One of two side plates of a robot's forearm; this one also takes the push rod that drives it. Datum: elbow axis and the plate's inner face, x toward the wrist, y up.

- Elbow: a 15 mm sleeve, pressed in.
- Push rod pin: 9 mm pilot at x = -46. Up to 3 kN, at 30° to the x axis, acting 5 mm inboard of the face.
- Wrist: outer ring of a 6801 bearing (21 × 5 mm) at x = 275, flush with the inner face.
- Cross members, M4 countersunk screws: (150, 2), (210, 2), (120, -10.5), (180, -10.5).
- Cover, M3: x = 85 and 222, each at y = 1 and -29; three on a 35 mm circle round the wrist.
- Outside: the upper arm runs 12 mm from the inner face, and cover and screw heads take 4.5 of that.
- Below: when folded, the upper arm comes to y = -38 at x = 117.
- 200 a year.

The outline is flat, so it is laser-cut from 6 mm 6061-T6. All pivots are then finished in one set-up, because their spacing sets the arm's geometry.

The tail is the critical place. The rod pulls 8 mm beside the plate's middle, so its 2.6 kN along the tail bends a 27 × 6 mm section: 2,600 × 8 / 162 = 128 MPa, plus 16 MPa of direct pull. The 1.5 kN across it adds some bending and about 43 MPa of shear by twist: some 170 MPa in all. The alloy yields at about 275 MPa. The tail's end has a 12 mm radius and widens to a 24 mm radius round the elbow.

Toward the wrist the plate is 46 mm deep, from y = 10 to -36, which clears the folded upper arm by 2 mm. The wrist bearing's seat is 5 mm deep and leaves a 1 mm lip that stops the outer ring.

The model, in build123d:

```python
"""Near forearm plate."""

import math
from collections import namedtuple
from build123d import *

PITCH = {3: 0.5, 4: 0.7, 5: 0.8, 6: 1.0, 8: 1.25}
CLEARANCE = {3: 3.4, 4: 4.5, 5: 5.5, 6: 6.6}
COUNTERBORE = {3: 6, 4: 8, 5: 10}
SUNK_HEAD = {3: 6.72, 4: 8.96, 5: 11.2, 6: 13.44}  # ISO 10642
LEAD_IN = 0.3
DRILL_POINT = 118
PRESS = 0.02
SEAT = 0.02
UP = (0, 0, 1)
DOWN = (0, 0, -1)
Eye = namedtuple("Eye", "x y r")
Bearing = namedtuple("Bearing", "bore outside width")
Holes = namedtuple("Holes", "kind d at out depth blind sunk lip pitch drilled", defaults=(False, 0, 0, 0, 0))


def tapped(d, at, out, depth, blind=False, pitch=None):
    return Holes("tapped", d, at, out, depth, blind, pitch=pitch or PITCH[d])


def reamed(d, at, out, depth, blind=False):
    return Holes("reamed", d, at, out, depth, blind)


def countersunk(screw, at, out, depth):
    return Holes("countersunk", screw, at, out, depth)


def bored(d, at, out, depth, sunk=0, lip=0):
    """A bore; with sunk and lip, a seat that deep with a shoulder of that diameter behind it. Here it is the wrist bearing's seat, 21 N7."""
    return Holes("bored", d, at, out, depth, sunk=sunk, lip=lip)


def polar(radius, angle, about=(0, 0)):
    return (about[0] + radius * math.cos(math.radians(angle)), about[1] + radius * math.sin(math.radians(angle)))


def swung(point, angle, about=(0, 0)):
    return polar(point[1], angle + 90, polar(point[0], angle, about))


def circle_of(count, diameter, start=0.0, about=(0, 0)):
    return [polar(diameter / 2, start + 360 * k / count, about) for k in range(count)]


def on(z, points):
    return [(x, y, z) for x, y in points]


def handed(points, side):
    """Points of a near piece (side -1) as they lie on its far twin, which is turned over about x."""
    return [(p[0], -side * p[1], *p[2:]) for p in points]


NEAR, FAR = -1, 1
CENTRE = [(0, 0)]
B6801 = Bearing(12, 21, 5)
B6902 = Bearing(15, 28, 7)
FOREARM = 275
CRANK = 46
PLATE_T = 6
ARM_BACK, ARM_BELLY, ARM_END, ARM_BLEND = 10, -36, 22.5, 50
PIVOT_LIP = 18
SLEEVE_FIT = B6902.bore
PUSH_PILOT = 9
PIVOT_BOLTS = circle_of(3, 35, 90)
FORE_ROOT_R, FORE_TAIL_R, FORE_ROOT_BENDS, FORE_END_BENDS = 24, 12, (32, 38), (231, 228)
FORE_COVER_BOLTS = [(x, y) for x in (85, 222) for y in (1, -29)] + [swung(p, 0, (FOREARM, 0)) for p in PIVOT_BOLTS]
FORE_TIES = [(150, 2), (210, 2)]
CLIP_PLATE_Y = -14.5
CLIP_PLATE_T = 8
FORE_CLIPS_X = (120, 180)


def fore_plate_holes(side):
    return {"wrist": bored(B6801.outside - SEAT, on(0, [(FOREARM, 0)]), DOWN, PLATE_T, B6801.width, PIVOT_LIP),
            "elbow": reamed(SLEEVE_FIT - PRESS, on(0, CENTRE), DOWN, PLATE_T),
            **({"tail": reamed(PUSH_PILOT, on(0, [(-CRANK, 0)]), DOWN, PLATE_T)} if side == NEAR else {}),
            "cover": tapped(3, on(PLATE_T, handed(FORE_COVER_BOLTS, side)), UP, PLATE_T),
            "ties": countersunk(4, on(PLATE_T, handed(FORE_TIES + [(x, CLIP_PLATE_Y + CLIP_PLATE_T / 2) for x in FORE_CLIPS_X], side)), UP, PLATE_T)}


def contour(*nodes, plane=Plane.XY):
    """A sketch, anticlockwise through corners (x, y), rounded corners (x, y, r) and round ends Eye(x, y, r)."""
    radii = [n.r if isinstance(n, Eye) else 0 for n in nodes]
    spots = [Vector(n[0], n[1]) for n in nodes]
    sides, arcs = [], []
    for a in range(len(nodes)):
        b = (a + 1) % len(nodes)
        way = spots[b] - spots[a]
        out = way.normalized().rotate(Axis.Z, -math.degrees(math.acos((radii[a] - radii[b]) / way.length)))
        sides.append([spots[a] + out * radii[a], spots[b] + out * radii[b], out.rotate(Axis.Z, 90)])
    for k, node in enumerate(nodes):
        before, after = sides[k - 1], sides[k]
        if len(node) == 3:
            back = 0 if radii[k] else node[2] * math.tan(math.radians(before[2].get_angle(after[2])) / 2)
            before[1], after[0] = before[1] - before[2] * back, after[0] + after[2] * back
            arcs.append((before[1], after[0], before[2]))
    with BuildSketch(plane, mode=Mode.PRIVATE) as sketch:
        with BuildLine():
            for start, end, _ in sides:
                if (end - start).length > 1e-6:
                    Line(start, end)
            for start, end, way in arcs:
                TangentArc(start, end, tangent=way)
        make_face()
    return sketch.sketch


def spin(points, mode=Mode.ADD):
    """Revolves a half section of (radius, z) points about z."""
    with BuildSketch(Plane.XZ, mode=Mode.PRIVATE) as half:
        Polygon(*points, align=None)
    return revolve(half.sketch, Axis.Z, mode=mode)


def drill_size(holes):
    """The drill that goes first: tap drill, clearance drill or the hole itself."""
    return {"tapped": round(holes.d - holes.pitch, 1), "countersunk": CLEARANCE.get(holes.d), "counterbored": CLEARANCE.get(holes.d),
            "reamed": round(holes.d - (0.2 if holes.d < 13 else 0.5), 1), "bored": holes.lip or holes.d}.get(holes.kind, holes.d)


def drill_depth(holes):
    """How deep a blind hole's drill goes at full diameter."""
    return holes.drilled or holes.depth + {"tapped": 3 * holes.pitch, "reamed": abs(holes.out[2])}.get(holes.kind, 0)


def hole_section(holes):
    r, first, deep = holes.d / 2, drill_size(holes) / 2, -holes.depth
    if holes.kind == "countersunk":
        wall = [(SUNK_HEAD[holes.d] / 2, 0), (first, first - SUNK_HEAD[holes.d] / 2), (first, deep)]
    elif holes.kind == "counterbored":
        wall = [(COUNTERBORE[holes.d] / 2, 0), (COUNTERBORE[holes.d] / 2, -holes.sunk), (first, -holes.sunk), (first, deep)]
    elif holes.kind == "bored":
        wall = [(r + LEAD_IN, 0), (r, -LEAD_IN)] + [(r, -holes.sunk), (first, -holes.sunk)] * bool(holes.sunk) + [(first, deep)]
    elif holes.kind == "reamed" and holes.d > 3.5:
        wall = [(r + LEAD_IN, 0), (r, -LEAD_IN), (r, deep)]
    else:
        wall = [(r, 0), (r, deep)]
    if not holes.blind:
        past = 0.6 * (holes.out[2] == 0)  # a cross hole runs out into a round bore
        return [(0, 0), *wall[:-1], (wall[-1][0], deep - past), (0, deep - past)]
    floor = -drill_depth(holes)
    return [(0, 0), *wall, *[(first, deep), (first, floor)] * (floor < deep), (0, floor - first / math.tan(math.radians(DRILL_POINT / 2)))]


def mouths(holes, lift=0.0):
    """A place at each hole, z pointing out of it."""
    return [Plane(origin=p, z_dir=holes.out).location * Pos(0, 0, lift) for p in holes.at]


def drill(*groups):
    for holes in groups:
        with BuildPart(mode=Mode.PRIVATE) as tool:
            spin(hole_section(holes))
        with Locations(*mouths(holes)):
            add(tool.part, mode=Mode.SUBTRACT)


side = NEAR

with BuildPart() as plate:
    with BuildSketch():
        add(contour((FORE_ROOT_BENDS[0], ARM_BELLY, ARM_BLEND), (FORE_END_BENDS[0], ARM_BELLY, ARM_BLEND), Eye(FOREARM, 0, ARM_END), (FORE_END_BENDS[1], ARM_BACK, 10),
                    (FORE_ROOT_BENDS[1], ARM_BACK, ARM_BLEND), Eye(0, 0, FORE_ROOT_R), Eye(-CRANK, 0, FORE_TAIL_R)))
        if side == FAR:
            mirror(about=Plane.XZ, mode=Mode.REPLACE)
    extrude(amount=PLATE_T, dir=UP)
    drill(*fore_plate_holes(side).values())

result = plate.part
```
